Design the bottom flange of a welded deck beam on an ocean buoy; 18 a year. Distances run along the beam from the main pole's axis. The beam's web, 9.5 mm thick, stands on the flange's middle line from 120 to 670 mm, and the beam is 150 mm high in all. Nothing may come nearer the pole than 115 mm, where a ring sits. Four M10 screws rise out of the deck at 360 and 600 mm, 30 mm to each side of the web's middle, and take washers of 28 mm. After welding, the beam may lie up to 6 mm aside and 2 mm in or out. The crane lifts with 20 kN at 632 mm while bolts at 152 and 295 mm hold the web; in service the beam presses the deck with about 8 kN. Salt water washes over it.

This is a flat strip, 550 x 100 mm, laser-cut from 7.9 mm S355 and painted with the finished beam. Plain structural steel is weldable and strong enough, so stainless isn't needed.

The screws can't move, but the beam can, so the holes are slots: 22 mm across the beam and 14 mm along it. Round a 10 mm screw that gives the 6 mm and 2 mm asked for. With the beam in its middle position, the 28 mm washers cover them.

Lifting puts this flange in tension, and the inner pair of slots is its weakest place. There the moment is 20 kN x 272 mm = 5.4 kN m, or 38 kN in the flange. The 56 mm of width left between and beside the slots carries it at 86 MPa. The inner end lies 5 mm clear of the pole's ring, and still 3 mm clear when the beam lies 2 mm in. The corners are rounded to 8 mm.

The part in CadQuery (millimetres):

```python
"""Beam sole."""

import cadquery as cq

PLATE = {1.5: 1.52, 2: 2.28, 5: 4.76, 6: 6.35, 8: 7.94, 10: 9.53, 12: 12.7, 16: 15.88, 19: 19.05, 32: 31.75, 38: 38.1}
CLEARANCE = {3: 3.4, 4: 4.5, 5: 5.5, 6: 6.6, 8: 9, 10: 11, 12: 13.5, 16: 17.5, 20: 21}
BEAM_START = 120
BEAM_END = 670
BEAM_W = 100
SOLE_T = PLATE[8]
SIDE_Y = 30  # bolts on each side of the web
SOLE_SLOT = (22, 14)
SOLE_BOLTS = [(x, y) for x in (360, 600) for y in (-SIDE_Y, SIDE_Y)]


def beam_strip(thickness):
    return (
        cq.Workplane("XY", origin=((BEAM_START + BEAM_END) / 2, 0, 0))
        .rect(BEAM_END - BEAM_START, BEAM_W)
        .extrude(thickness)
        .edges("|Z")
        .fillet(8)
    )


slots = (
    cq.Workplane("XY")
    .pushPoints(SOLE_BOLTS)
    .rect(SOLE_SLOT[1], SOLE_SLOT[0])
    .extrude(SOLE_T)
    .edges("|Z")
    .fillet(CLEARANCE[10] / 2)
)

sole = beam_strip(SOLE_T).cut(slots)

result = sole
```
